- A finger extension for the index or middle finger needs something that yields under its gripping side, as a fingertip's flesh does.
- Datum: z along the extension, -y its back.
- It lies in a stiff printed back, 17 mm wide outside, whose outer face is at y = -7. That back must keep at least 4 mm of thickness behind the piece's middle and 1.5 mm on each flank at y = 0.
- It may start at z = 11, where the thimble ends.
- Silicone is cast over it afterwards. The silicone's palm face is at y = 9 and its tip, a half round of 10.5 mm radius, ends at z = 106. It needs at least 2.5 mm over the piece's middle.
- Load: a 5 N pinch, anywhere along the length.
- The whole extension should be light.
- Ten a year.

This piece must be soft, light and easy to make in tens. Foam cut from sheet is all three. Silicone in the same 9.3 cm³ would weigh about 10 g per digit. Liquid silicone soaks into open cells, and would make the foam heavy and stiff. Unless the sheet is closed-cell, brush a thin coat of thickened silicone on the strip's bare faces and let it cure before the casting.

The strip is 13 mm wide, which leaves the stiff back two flanks of 2 mm at y = 0. It is 8 mm thick, one plain sheet thickness, so only the outline is cut. Set with its palm face at y = 6, it has 3 mm of silicone over its middle, about 1.2 mm at its long edges, and leaves 5 mm of stiff back behind its middle. At 10 mm thick it would leave 3 mm, under the 4 mm asked for.

It runs from z = 11 to 102, 91 mm in all, so a block can be gripped anywhere along the digit. The far end is a half round of 6.5 mm radius, concentric with the silicone's tip, so in the broad view the cover round that end is even. The near end is square and butts against the thimble.

The model, in CadQuery:

```python
"""Large pulp, as it is cut: palm face on z = 0, square end on y = 0, round end toward +y.

In the extension its length runs along z from z = 11, and its palm face lies at y = 6, with the thickness toward -y.
"""

import cadquery as cq

LARGE_WIDE = 21
LARGE_PULP = 8
ADDED = 100
LAP = 6  # skin round the fingertip
TIP = LAP + ADDED
BACK_SKIN = 2
PAD = 5
PAD_SUNK = 2
SEAT = 2  # wall on which the pad lies
PAD_AT = LAP - PAD_SUNK
THIMBLE_TOP = PAD_AT + PAD + SEAT
BONE_FLANK = 2

wide, long = LARGE_WIDE - 2 * (BACK_SKIN + BONE_FLANK), TIP - LARGE_WIDE / 2 - THIMBLE_TOP

result = (
    cq.Workplane("XY")
    .moveTo(-wide / 2, 0)
    .lineTo(wide / 2, 0)
    .lineTo(wide / 2, long)
    .threePointArc((0, long + wide / 2), (-wide / 2, long))
    .close()
    .extrude(LARGE_PULP)
)
```
